The outer arm of a palletizing robot is a welded box, 200 mm wide and 115 deep outside, of 4.76 mm steel plate. At three places along it a cross wall must keep the box square, one of them under two bars that take the elbow's end stop, a side force of up to 11 kN. The cross wall touches both side walls and the bottom plate. The top plate goes on last, so nobody can reach the joint with it from inside; that plate has a slot 100.6 x 5.4 mm over each cross wall. Long weld seams run in the box's corners. No cables pass here. With 120 robots a year, 360 are needed.

It is a flat plate cut by laser from the same 4.76 mm S235 as the box, so it welds to its neighbours without a change of thickness.

The outline is the inside of the box, 190.5 x 105.5 mm. It holds the walls at their distance while they are welded and keeps them square afterwards. The four corners are cut off by 10 mm, which leaves room for the long seams.

The top joint is solved with a tab, 100 mm long and one plate thickness high. It enters the top plate's slot with 0.3 mm play all round, places that plate, and is welded from outside.

A slot of 100 x 46 mm is cut in the middle. The material that carries shear from wall to wall stays around it, about 30 mm above and below.

The model, in CadQuery:

```python
"""Outer bulkhead."""

import cadquery as cq

T5 = 4.76
FORE_DEPTH, FORE_WIDTH = 115, 200
BULKHEAD_TAB = 100
width = FORE_WIDTH
depth = FORE_DEPTH
t = T5
tab = BULKHEAD_TAB

plate = (
    cq.Workplane("XY")
    .rect(width - 2 * t, depth - 2 * t)
    .extrude(t)
    .edges("|Z")
    .chamfer(10)
)
plate = plate.cut(cq.Workplane("XY").slot2D(width / 2, depth * 0.4).extrude(t))
# it is welded from outside, in a slot of the top plate
plate = plate.union(
    cq.Workplane("XY").center(0, (depth - t) / 2).rect(tab, t).extrude(t)
)

result = plate
```
